**Background:** The elbow motor of a cleanroom robot stands up through the lid of the arm. It needs a cover that keeps its dust in the arm's air duct.

- Lid, the datum: flat, with four 3.4 mm holes on 90 mm along the arm and 72 mm across. Screws come up through them from inside, and reach 5 mm above the lid.
- Motor: 60 mm square, top 38 mm above the lid, its axis 1.6 mm off the middle of the holes. On the side that faces along the arm to the shoulder, sockets stand out 10 mm, and their cables drop beside the motor. It slides 2 mm either way along the arm.
- The lid's own screws, in rows 66 mm to each side of the arm's middle line, must stay within reach of a key.
- The cap is wiped with diluted isopropanol and may be touched by hands. It carries no load.
- Yearly need: 40.

Nothing loads this cap, so the motor and four screws give its size. Inside it is 97 × 79 mm and 39.5 mm high, which leaves 1.5 mm over the motor and room beside it for the cables.

With 40 a year a mould or drawing tool doesn't pay. The cap is milled from a block of 6061-T6, with walls and top 2.5 mm thick. It has no seam to hold dirt.

The pocket's corners have a 20 mm radius. That leaves solid metal in each corner for a blind M3 thread, with 1.8 mm between thread and pocket. A 15 mm radius would cut into the threads. The screws come from below, so the outside has no holes or heads to clean.

At 84 mm wide, the cap ends well short of the lid's own screws. The top edge has a 1 mm chamfer for the hands that meet it.

CAD program (build123d, mm):

```python
"""Motor cap."""

from collections import namedtuple
from build123d import *

UP, DOWN = (0, 0, 1), (0, 0, -1)
BOTH = (-1, 1)
HANGING = (Align.CENTER, Align.CENTER, Align.MAX)
Metric = namedtuple("Metric", "pitch clear head sink key")
METRIC = {2: Metric(0.4, 2.4, 3.8, 4.2, 1.5), 2.5: Metric(0.45, 2.9, 4.5, 5, 2), 3: Metric(0.5, 3.4, 5.5, 6, 2.5),
          4: Metric(0.7, 4.5, 7, 8, 3), 5: Metric(0.8, 5.5, 8.5, 9.5, 4), 6: Metric(1, 6.6, 10, 11, 5),
          8: Metric(1.25, 9, 13, 14.5, 6)}
MOTOR_CAP_L = 102
MOTOR_CAP_W = 84
MOTOR_CAP_H = 42
MOTOR_CAP_R = 4
CAP_EDGE = 1
CAP_WALL, CAP_ROOM_R, MOTOR_CAP_HOLES = 2.5, 20, (90, 72)


def spots(points, way=UP):
    return [Plane(p, z_dir=way).location for p in points]


def four(pitches, z=0, way=UP, at=(0, 0)):
    return spots([(at[0] + i * pitches[0] / 2, at[1] + j * pitches[1] / 2, z) for i in BOTH for j in BOTH], way)


def layer(sketch, z0, z1, mode=Mode.ADD):
    extrude(Pos(0, 0, z0) * sketch, amount=z1 - z0, dir=UP, mode=mode)


def pocket(sketch, z0, z1):
    layer(sketch, z0, z1, Mode.SUBTRACT)


def drill(places, d, depth):
    with Locations(*places):
        Cylinder(d / 2, depth, align=HANGING, mode=Mode.SUBTRACT)


def tap(places, m, depth, blind=True):
    drill(places, m, depth)
    if blind:
        drill(places, m - METRIC[m].pitch, depth + 3 * METRIC[m].pitch)


def rim_at(part, z):
    """The outer edges of the largest level face at that height."""
    level = [f for f in part.faces().filter_by(Plane.XY) if abs(f.center().Z - z) < 1e-4]
    return max(level, key=lambda f: f.outer_wire().length).outer_wire().edges()


def oblong(length, width, r, x=0, y=0):
    with BuildSketch() as s:
        with Locations((x, y)):
            RectangleRounded(length, width, r)
    return s.sketch


def motor_cap_room(x=0):
    return oblong(MOTOR_CAP_L - 2 * CAP_WALL, MOTOR_CAP_W - 2 * CAP_WALL, CAP_ROOM_R, x)


with BuildPart() as p:
    layer(oblong(MOTOR_CAP_L, MOTOR_CAP_W, MOTOR_CAP_R), 0, MOTOR_CAP_H)
    chamfer(rim_at(p, MOTOR_CAP_H), CAP_EDGE)
    pocket(motor_cap_room(), 0, MOTOR_CAP_H - CAP_WALL)
    tap(four(MOTOR_CAP_HOLES, 0, DOWN), 3, 7)

result = p.part
```
